A fluorescence detector sits in a case on a robot's deck. This is the case's side wall, needed left and right. A plate drawer comes out through the left one.

Datum: middle of the lower edge; y to the rear, z up, in mm.

- The case's floor and ends are 271 long and 137 high.
- A hood covers the top forward of y = 95, and both sides from z = 65 up forward of y = -8.5. Its inside bend begins at z = 144.9.
- M3 threads in the detector: (-99, 70), (-20.5, 70), (-122, 34), (60, 34). In two cross ties: (110, 34), (110, 104).
- An M2 screw from the hood passes at (-17, 122).
- Drawer and plate: 96 wide about y = -82.5, from z = 111 to 138. A door 100 x 31.3 closes the opening against light.
- 240 a year.

The wall is flat and carries little, since the detector and ties stiffen it. I cut it by laser from 1.9 mm 5052 sheet and powder coat it black against stray light.

It is 271 mm long. Under the hood it rises to 144.5 mm, just below the bend, and behind y = 92.5 it drops to the case's 137 mm. Six 3.4 mm holes take the M3 screws and one of 2.4 mm the hood's.

The drawer's window is 97 x 28.3 mm: 0.5 mm clear on each side, 0.3 below the drawer and about 1 above the plate. The door then laps over the edge by 1.5 mm all round. Only 4.5 mm of sheet is left in front of the window, which is enough because the case's end stands beside it.

With no bends and no countersinks the piece has no hand. I leave the window in the right wall too, where the hood covers it, and make one part for both sides.

The part in CadQuery (millimetres):

```python
"""Reader side."""

import cadquery as cq

THIN_SHEET = 1.52
THICK_SHEET = 1.9
CLEARANCE = {2: 2.4, 2.5: 2.9, 3: 3.4, 4: 4.5, 5: 5.5, 6: 6.6, 8: 8.5}
ROWS = [-274 + 105 * k for k in range(3)]
READER_AT = (208.5, -191.5)
READER_L = 271
READER_H = 137
HOOD_Y = (-159.5, 96.5)
HOOD_Z = (65, 148)
READER_TIES = [(110, 34), (110, 104)]
HOOD_FIXING_AT = (-17, 122)
DETECTOR_SCREWS = [(-99, 70), (-20.5, 70), (-122, 34), (60, 34)]
BAY_Y = ROWS[0] - READER_AT[1]
DRAWER_W = 96
STAGE_Z = (111, 118)
TUNNEL_W = DRAWER_W + 1
TUNNEL_Z = (STAGE_Z[0] - 0.3, 139)

end, top = READER_L / 2, HOOD_Z[1] - 2 * THIN_SHEET - 0.5

# y, z and radius of each corner
corners = [
    (-end, 0, 2),
    (end, 0, 2),
    (end, READER_H, 3),
    (HOOD_Y[1] - 4, READER_H, 1),
    (HOOD_Y[1] - 4, top, 1),
    (-end, top, 2),
]
wall = (
    cq.Workplane("YZ")
    .polyline([(y, z) for y, z, _ in corners])
    .close()
    .extrude(THICK_SHEET / 2, both=True)
)
for y, z, radius in corners:
    wall = wall.edges(cq.selectors.NearestToPointSelector((0, y, z))).fillet(radius)

screw_holes = (
    cq.Workplane("YZ")
    .pushPoints(READER_TIES + DETECTOR_SCREWS)
    .circle(CLEARANCE[3] / 2)
    .extrude(THICK_SHEET, both=True)
)
hood_fixing = (
    cq.Workplane("YZ")
    .pushPoints([HOOD_FIXING_AT])
    .circle(CLEARANCE[2] / 2)
    .extrude(THICK_SHEET, both=True)
)
drawer_window = (
    cq.Workplane("YZ", origin=(0, BAY_Y, sum(TUNNEL_Z) / 2))
    .rect(TUNNEL_W, TUNNEL_Z[1] - TUNNEL_Z[0])
    .extrude(THICK_SHEET, both=True)
    .edges("|X")
    .fillet(0.5)
)

result = wall.cut(screw_holes).cut(hood_fixing).cut(drawer_window)
```
